End plate of a motor's holding brake. The friction disc is pressed against its front; encoder and cable sockets are screwed to its back. Datum: the friction face and the axis; x, y and angles anticlockwise from the front.

- Disc: rubs between 74 and 88 mm diameter, pressed by 1440 N. The brake holds 35 N m at a friction of 0.3, half of it on this face.
- Three sleeves at radius 49, at 90°, 210°, 332°: spigots 6 x 2.5, 9 mm shoulders on the friction face, M4 button screws from behind.
- Three M5 socket screws, heads 8.5 across, must pass at radius 49, at 30°, 150°, 268°.
- M3 x 6 screws from behind, through 2.3 mm feet: (±35.5, 0), (4.9, −33.9), (9.8, −47.5), (−27.8, −21.9), (22.1, 27.6). They mustn't reach the disc.
- Encoder, 54 across, and a 42 mm hub stay clear in the middle.
- Leads pass outside radius 55.
- 3,000 a year.

Everything here lies in one flat plate, so it is laser-cut from C45, then drilled, reamed and tapped, and ground on both faces. Grinding gives the disc a flat, even track.

I make it 4 mm thick. The M3 screws enter by 3.7 mm, so they have nearly the full plate as thread and still end 0.3 mm short of the friction face. It also takes the sleeves' 2.5 mm spigots with metal to spare.

The outside is 108 mm, inside the path of the leads. A 58 mm bore clears the encoder by 2 mm all round. The threaded holes lie inside or outside the rubbing ring; the two for the encoder just reach its inner edge.

Three notches, 9.5 mm wide and open to the rim, let the M5 heads and a key pass, so the assembled brake can be screwed on as a unit. The uneven angles of notches and sleeves allow one position only. Reamed 6 mm holes fit the spigots, chamfered so that the shoulders seat.

CAD program (CadQuery, mm):

```python
"""Brake plate. z = 0 is the friction face. The back carries the encoder's coupling and the sockets."""

from math import cos, radians, sin
import cadquery as cq

BRAKE_D = 108
PLATE_T = 4
PLATE_BORE = 58
POST_R = 49
POST_D = 9
POST_SPIGOT = (6, 2.5)
POST_ANGLES, BRAKE_SCREW_ANGLES, NOTCH_W = (90, 210, 332), (30, 150, 268), 9.5  # uneven, so that it goes together one way only
COUPLING = dict(screw_r=35.5)
PHASE_SOCKET = dict(r=40.5, screws=[(-7, -7), (7.5, -7)])
LEAD_SOCKET = dict(r=41.5, screws=[(-6.2, 2)])
PHASE_SOCKET_ANGLE, BRAKE_SOCKET_ANGLE, SWITCH_SOCKET_ANGLE = 290, 215, 48
SOCKETS = [(PHASE_SOCKET, PHASE_SOCKET_ANGLE), (LEAD_SOCKET, BRAKE_SOCKET_ANGLE), (LEAD_SOCKET, SWITCH_SOCKET_ANGLE)]


def polar(r, angle):
    return r * cos(radians(angle)), r * sin(radians(angle))


def turned(angle, x, y):
    c, s = polar(1, angle)
    return x * c - y * s, x * s + y * c


POSTS = [polar(POST_R, a) for a in POST_ANGLES]
ENCODER_SCREWS = [(COUPLING["screw_r"], 0), (-COUPLING["screw_r"], 0)]
SOCKET_SCREWS = [turned(angle, size["r"] + u, v) for size, angle in SOCKETS for u, v in size["screws"]]
POST_LEAD = 0.3


def notched_ring(bore, notches):
    """A plate of the brake. notches: angle and width of slots that are open to the rim."""
    ring = cq.Workplane("XY").circle(BRAKE_D / 2).circle(bore / 2).extrude(-PLATE_T)
    for angle, width in notches:
        notch = (
            cq.Workplane("XY")
            .pushPoints([polar(POST_R + POST_D, angle)])
            .slot2D(2 * POST_D + width, width, angle)
            .extrude(-PLATE_T)
        )
        ring = ring.cut(notch)
    return ring


SCREW_NOTCHES = [(a, NOTCH_W) for a in BRAKE_SCREW_ANGLES]

result = (
    notched_ring(PLATE_BORE, SCREW_NOTCHES)
    .copyWorkplane(cq.Workplane("XY"))
    .pushPoints(POSTS)
    .cskHole(POST_SPIGOT[0], POST_SPIGOT[0] + 2 * POST_LEAD, 90)
    .copyWorkplane(cq.Workplane("XY"))
    .pushPoints(ENCODER_SCREWS + SOCKET_SCREWS)
    .hole(3)
)
```
